On the right side of a robot's trunk, an opening between the front and rear covers has to be closed, and warm air let out. With x forward and z up from the hip axis, the opening spans x = -55 to 44 and z = 114 to 297, with slanted edges, and the covers' outer surface there is curved, roughly 97 to 106 mm from the trunk's middle. Behind it stands a flat side frame, its outer face 92 mm from the middle, with M3 threads at x = 0, z = 124, 219 and 286. A 40 mm square fan blows outward through a 38 mm hole in that frame, centred on x = 16, z = 258. The robot falls on this side now and then. Output is 200 robots a year.

The panel must continue a curved skin, and its inside carries a duct and bosses. It is sintered in PA12 and painted, because 200 a year don't earn a mould for each side.

The wall is 2 mm and follows the covers' surface, with a 0.3 mm seam all round. Three 9 mm bosses stand on the frame. The screws lie in wells with 3 mm of plastic under their heads, so nothing stands out to catch in a fall.

Over the fan are five slots of 36 x 3 mm. Behind them a square collar, 40 mm inside with a 1.5 mm wall, reaches to 0.3 mm from the frame. Without it, part of the warm air would turn back into the trunk. The slots open about 530 mm², less than the fan's own passage; that costs some flow but keeps fingers out.

CAD program (CadQuery, mm):

```python
"""Right flank."""

import math
import cadquery as cq

SEAM, WALL, DRAFT, BOSS_D = 0.3, 2, 1.5, 9  # between covers; their wall, draft angle and screw bosses
CLEAR = {2: 2.4, 3: 3.4, 4: 4.5, 5: 5.5, 6: 6.6}  # ISO 273 medium
COUNTERBORE = {2: 5, 3: 6.2, 4: 7.6, 5: 9.2}
COVER_SEAT = 3  # plastic under a cover screw's head
FRAME_Y = 86
SIDE = 6
FLANK = [(-42, 117, 8), (0, 114), (44, 117, 8), (44, 294, 6), (0, 297), (-30, 295, 6), (-55, 226, 30)]
FLANK_SPOTS = [(0, 124), (0, 219), (0, 286)]
FAN = 40
FAN_AT = (16, 258)
DUCT_WALL = 1.5  # of the collar between a flank's vents and its fan
TRUNK_ROWS = [(86, 98, 66, 72, 5), (125, 100, 72, 79, 5), (215, 101, 77, 81, 5), (285, 105, 79, 81, 5), (335, 108, 70, 70, 4.5), (379, 107, 52, 52, 4.5)]


def section(z, half, front, back, n, slope):
    """The outline across Z at z: half to each side of y = 0, from x = -back to front. n: 2 an ellipse, 6 nearly square. Both halves lean in from x = 0 by slope, the draft."""
    edges = []
    for reach in (-back, front):
        lean = min(slope * abs(reach), 0.6 * half)
        turns = [k * math.pi / 400 for k in range(401)]
        rise = [abs(math.sin(t)) ** (2 / n) if 0 < k < 400 else 0 for k, t in enumerate(turns)]
        fine = [cq.Vector(reach * r, (half - lean * r) * math.copysign(abs(math.cos(t)) ** (2 / n), math.cos(t)), z) for t, r in zip(turns, rise)]
        run = [0]
        for a, b in zip(fine, fine[1:]):
            run.append(run[-1] + (b - a).Length)
        points = [fine[0]]
        for k in range(1, 12):
            s = run[-1] * k / 12
            i = sum(length <= s for length in run) - 1
            points.append(fine[i] + (fine[i + 1] - fine[i]) * ((s - run[i]) / (run[i + 1] - run[i])))
        points.append(fine[-1])
        ways = [cq.Vector(way * reach, -lean, 0).normalized() * (run[-1] / 12) for way in (1, -1)]
        edges.append(cq.Edge.makeSpline(points, tangents=ways, parameters=list(range(13)), scale=False))
    return cq.Wire.assembleEdges(edges)


def rounded(row, depth):
    """Rows that close the end at row over depth, flat with an edge of that radius."""
    z, half, front, back, n = row
    out = []
    for f in (0.12, 0.2, 0.3, 0.4, 0.5, 0.6, 0.7, 0.8, 0.87, 0.93, 0.97, 0.99, 1):
        edge = abs(depth) * (1 - f)
        out.append((z + depth * (1 - math.sqrt(1 - f * f)), half - edge, front - edge, back - edge, n))
    return out


def even(rows):
    """Rows at even steps, on curves that pass through the given ones and never overshoot them: a loft through uneven sections bulges."""
    steps = [math.hypot(b[0] - a[0], max(abs(v - u) for u, v in zip(a[1:4], b[1:4]))) for a, b in zip(rows, rows[1:])]
    rates = [[(v - u) / h for u, v in zip(a, b)] for a, b, h in zip(rows, rows[1:], steps)]
    slopes = [rates[0], *([2 * p * q / (p + q) if p * q > 0 else 0 for p, q in zip(a, b)] for a, b in zip(rates, rates[1:])), rates[-1]]
    out, count = [], min(max(round(sum(steps) / 7.5), 20), 40)
    for i in range(count):
        s, k = i * sum(steps) / (count - 1), 0
        while k < len(steps) - 1 and s > steps[k]:
            s, k = s - steps[k], k + 1
        t, h = s / steps[k], steps[k]
        out.append([(1 + 2 * t) * (1 - t) ** 2 * a + t * (1 - t) ** 2 * h * p + t * t * (3 - 2 * t) * b + t * t * (t - 1) * h * q for a, b, p, q in zip(rows[k], rows[k + 1], slopes[k], slopes[k + 1])])
    return out


def laid(rows, wall):
    """Even rows of the outside, or of the room a wall further in, with both ends closed."""
    inner = []
    for k, r in enumerate(rows):
        a, b = rows[max(k - 1, 0)], rows[min(k + 1, len(rows) - 1)]
        inner.append((r[0], *(r[i] - wall * math.hypot(1, (b[i] - a[i]) / (b[0] - a[0])) for i in (1, 2, 3)), r[4]))
    first = (inner[0][0] + wall, *inner[0][1:])
    last = (inner[-1][0] - wall, *inner[-1][1:])
    return even(rounded(first, 8 - wall) + inner[1:-1] + rounded(last, wall - 12)[::-1])


def trunk_body(wall):
    """The trunk's outside, or with wall the room in it; it is widest at x = 0, for draft."""
    rows = laid(TRUNK_ROWS, wall)
    near = [(rows[max(k - 1, 0)], rows[min(k + 1, len(rows) - 1)]) for k in range(len(rows))]
    steep = [min(math.hypot(1, abs(b[1] - a[1]) / (b[0] - a[0])), 4) for a, b in near]
    wires = [section(*r, math.tan(math.radians(DRAFT)) * s) for r, s in zip(rows, steep)]
    return cq.Workplane(obj=cq.Solid.makeLoft(wires))


def side(y, at=(0, 0)):
    """Workplane (x, z) on the right at -y, with its origin at a point; it extrudes outward."""
    return cq.Workplane("XZ", origin=(at[0], -y, at[1]))


def duct(size, r):
    """A rounded square block around the fan's axis."""
    return side(FRAME_Y + SIDE + SEAM, FAN_AT).rect(size, size).extrude(20).edges("|Y").fillet(r)


# the room behind the cover, less its bosses and collar
bosses = side(FRAME_Y + SIDE).pushPoints(FLANK_SPOTS).circle(BOSS_D / 2).extrude(20)
# a collar, so that the fan's warm air leaves by the vents and doesn't turn back into the trunk
collar = duct(FAN + 2 * DUCT_WALL, 3 + DUCT_WALL).cut(duct(FAN, 3))
room = trunk_body(WALL).cut(bosses).cut(collar)

# the cover's outline, a seam inside its neighbours
flank = side(FRAME_Y).polyline([c[:2] for c in FLANK]).close().offset2D(-SEAM).extrude(150 - FRAME_Y)
for x, z, r in [c for c in FLANK if len(c) == 3]:
    corner = cq.selectors.NearestToPointSelector((x, -(150 + FRAME_Y) / 2, z))
    flank = flank.edges(corner).fillet(r - SEAM)

vents = side(FRAME_Y, FAN_AT).rarray(1, 7, 1, 5).slot2D(36, 3).extrude(150 - FRAME_Y)
flank = flank.cut(vents).intersect(trunk_body(0)).cut(room)

# wells down the cover's bosses, widening outward
screws = side(FRAME_Y + SIDE).pushPoints(FLANK_SPOTS).circle(CLEAR[3] / 2).extrude(COVER_SEAT)
well = cq.Solid.makeCone(COUNTERBORE[3] / 2, COUNTERBORE[3] / 2 + 60 * math.tan(math.radians(0.75)), 60)
wells = side(FRAME_Y + SIDE + COVER_SEAT).pushPoints(FLANK_SPOTS).eachpoint(lambda loc: well.moved(loc), True)

result = flank.cut(screws).cut(wells)
```
